A hydraulic cylinder that balances a robot's shoulder swings on one pivot. The part asked for joins its barrel to the pivot bearing.

Datum: pivot axis as Z, bearing's middle at Z 0, Y toward the barrel; mm.

- Barrel: structural steel, 70 outside, 60 bore, end at Y 52.
- Bearing: sealed, 50 x 80 x 40, held both ways along the axis.
- Pivot pin: collar 68 across ends at Z −42; 58 across from there to the bearing.
- Pin's cap: 58 across from Z 20 to 30, 90 across from Z 30 to 38.
- The robot's column begins at Z −50.
- Pull along Y: 60 kN, with 27° of swing.
- The barrel's end holds air, not oil, and must breathe through an M6 filter.
- Dust and spray outside.
- Quantity: 1,500 a year.

The barrel is best joined by welding, so the eye is S355, which welds well. A plain ring, 144 mm across and 90 mm wide, is quick to turn.

Its 80 mm bore holds the bearing between a shoulder at Z −20 and a circlip groove at Z 20. Beyond these, a 72 mm bore clears the pin, and a 94 mm recess takes the cap's rim with 2 mm to spare, which shields the bearing. The ring starts at Z −45, 5 mm off the column.

A flat-bottomed socket of 70.2 mm in the ring's side centres the barrel for a weld all round. It leaves 12 mm of steel over the bearing and 5 mm over the cap's recess. Across the pivot the two sides of the ring have about 5,700 mm², so 60 kN gives 10.5 MPa.

The weld sets the ring's width. To match the barrel's 5 mm wall, the fillet must be 5 mm thick at its throat, so its legs are 7.1 mm long. At the two faces of a ring 80 mm wide, only 4.9 mm of steel would be left beside the socket, and a 3 mm chamfer would take all but 1.9 mm of it. At 90 mm wide, that chamfer would still leave only 6.9 mm, so it is 1 mm, which leaves 8.9 mm flat.

A 4 mm hole from the socket's floor meets the M6 hole for the filter.

CAD program (CadQuery, mm):

```python
"""Rear eye."""

import cadquery as cq

BARREL_START = 52
BREATHER = (42, 48, 0)  # vents the room behind the piston

# (radius, z); so wide, and with small chamfers, for the barrel's weld
OUTSIDE = [(71, -45), (72, -44), (72, 44), (71, 45)]
INSIDE = [
    (36.5, -45), (36, -44.5), (36, -20.5), (36.5, -20),
    (40, -20), (40, 20), (41.75, 20), (41.75, 22.65), (40, 22.65), (40, 26.5), (40.5, 27),
    (47, 27), (47, 44.5), (47.5, 45),
]

eye = cq.Workplane("XZ").polyline(OUTSIDE + INSIDE[::-1]).close().revolve(360, (0, 0), (0, 1))

# socket for the barrel
socket = cq.Workplane("XZ", origin=(0, BARREL_START, 0)).circle(70.2 / 2).extrude(-24)

# spot face
spot_face = cq.Workplane("YZ", origin=BREATHER).circle(18 / 2).extrude(20)

# tapped M6 hole, 10 deep, with the drill's point
breather = (
    cq.Workplane("XY", origin=BREATHER)
    .polyline([(0.5, 0), (0.5, 3), (-10, 3), (-10, 2.5), (-22, 2.5), (-23.5, 0)])
    .close()
    .revolve(360, (0, 0), (1, 0))
)

# drilled hole from the socket's floor to the breather
passage = (
    cq.Workplane("XY", origin=(24, BARREL_START, 0))
    .polyline([(0, 0.5), (2, 0.5), (2, -4), (0, -5.2)])
    .close()
    .revolve(360, (0, 0), (0, 1))
)

result = eye.cut(socket).cut(spot_face).cut(breather).cut(passage)
```
